A simulator cockpit rests on three of these, one at each corner of a moving deck; together they carry 5.4 kN. From the deck's middle, with y outward, the cockpit needs M10 threads at (0, 555), (±45, 490), (±108, 512) and (±108, 628), and its frame lies flat on the top. Below come 4 mm girder flanges with a filler between them, and a 6 mm plate, all clamped by M8 screws at (±150, 635), (±150, 548), (±167, 481), (±90, 480) and (±32, 641). Two ball joints hang beneath at (±64.7, 593.9), each pushing with up to 4.1 kN. Each hangs on four M8 bolts in a 64 × 70 mm rectangle, whose 64 mm side rises outward at 15° to x. 180 a year.

The top must stay flat under any cockpit frame, so all eighteen M8 screws are countersunk flush. The cones are 17.9 mm wide and about 4.5 mm deep.

I choose 12 mm S235 plate. It leaves more than 7 mm of steel under each screw head and gives the cockpit's M10 threads 1.2 diameters. The joints' bolts pass through the whole stack, so their load goes into this plate directly and does not hang on the thin flanges.

The outline is 340 mm wide and runs from y = 463 to 655, which leaves 20 mm beside the screws at x = ±150. It flares to 402 mm at the inner edge to cover the screws at x = ±167.

The profile is laser cut; a jig places the drilled, countersunk and tapped holes. The top is powder coated. The underside and the countersinks stay bare, because paint under the bolts that carry the rider would creep and lose their preload.

The model, in OpenSCAD:

```openscad
// Pad.

$fn = 96;
eps = 0.01;

HANDS = [1, -1];  // right and left
CLEAR = [[4, 4.5], [5, 5.5], [6, 6.6], [8, 9], [10, 11], [12, 13.5], [24, 26]];  // clearance holes
SINK = 2.24;  // countersink for ISO 10642, in diameters
HINGE_X = 294;
LINK_TIP = [188, 520];
BALL_TURN = 15;
BALL_Y = -353;
PAD_T = 12;
PAD_OUTER = 655;
PAD_INNER = 463;
PAD_OUTLINE = [[201, PAD_INNER], [170, 517], [170, PAD_OUTER]];
PAD_CORNER_R = 3;
PAD_WAIST_R = 10;
WING_SCREWS = [[150, 635], [150, 548]];
GIRDER_SCREW = [167, 481];
FILLER_SCREWS = [[90, 480], [32, 641]];
COCKPIT_HOLES = concat([[0, 555]], both([[108, 512], [45, 490], [108, 628]]));  // M10
BLOCK_T = 20;
BLOCK_BOLT_X = 32;
BLOCK_SPAN = 25;
BLOCK_BOLT_D = 8;  // four hold a ball joint, each with 17 kN of preload against about 2 kN of working load

function turned(p, degrees) = [
    p.x * cos(degrees) - p.y * sin(degrees),
    p.x * sin(degrees) + p.y * cos(degrees)
];

// Each point and its mirror image.
function both(points) = [for (p = points, m = HANDS) [m * p.x, p.y]];

BALL = [HINGE_X + LINK_TIP.x, BALL_Y];
BLOCK_BOLTS = [for (a = HANDS, b = HANDS)
    turned([a * (BLOCK_SPAN + BLOCK_T / 2), b * BLOCK_BOLT_X], -BALL_TURN)];  // from the ball
BLOCK_HOLES = both([for (p = BLOCK_BOLTS) turned(BALL + p, 120)]);
PAD_HOLES = both(concat(WING_SCREWS, [GIRDER_SCREW], FILLER_SCREWS));

// The face whose right half runs through these corners.
module symmetric(half) {
    polygon(concat(half, [for (i = [len(half) - 1 : -1 : 0]) [-half[i].x, half[i].y]]));
}

module outline() {
    offset(r = PAD_CORNER_R) offset(delta = -PAD_CORNER_R)
        offset(r = -PAD_WAIST_R) offset(delta = PAD_WAIST_R)
            symmetric(PAD_OUTLINE);
}

// Round holes in a sketch.
module holes(points, d) {
    for (p = points)
        translate(p) circle(d = d);
}

// Cutter for a countersunk screw of size d, with its head at the top of the pad.
module countersunk_hole(d) {
    sink_r = SINK * d / 2;
    translate([0, 0, -eps])
        cylinder(h = PAD_T + 2 * eps, d = lookup(d, CLEAR));
    translate([0, 0, PAD_T - sink_r])
        cylinder(h = sink_r + eps, r1 = 0, r2 = sink_r + eps);
}

module pad() {
    difference() {
        linear_extrude(height = PAD_T)
            difference() {
                outline();
                holes(COCKPIT_HOLES, 10);
            }
        for (p = PAD_HOLES)
            translate(p) countersunk_hole(8);
        for (p = BLOCK_HOLES)
            translate(p) countersunk_hole(BLOCK_BOLT_D);
    }
}

pad();
```
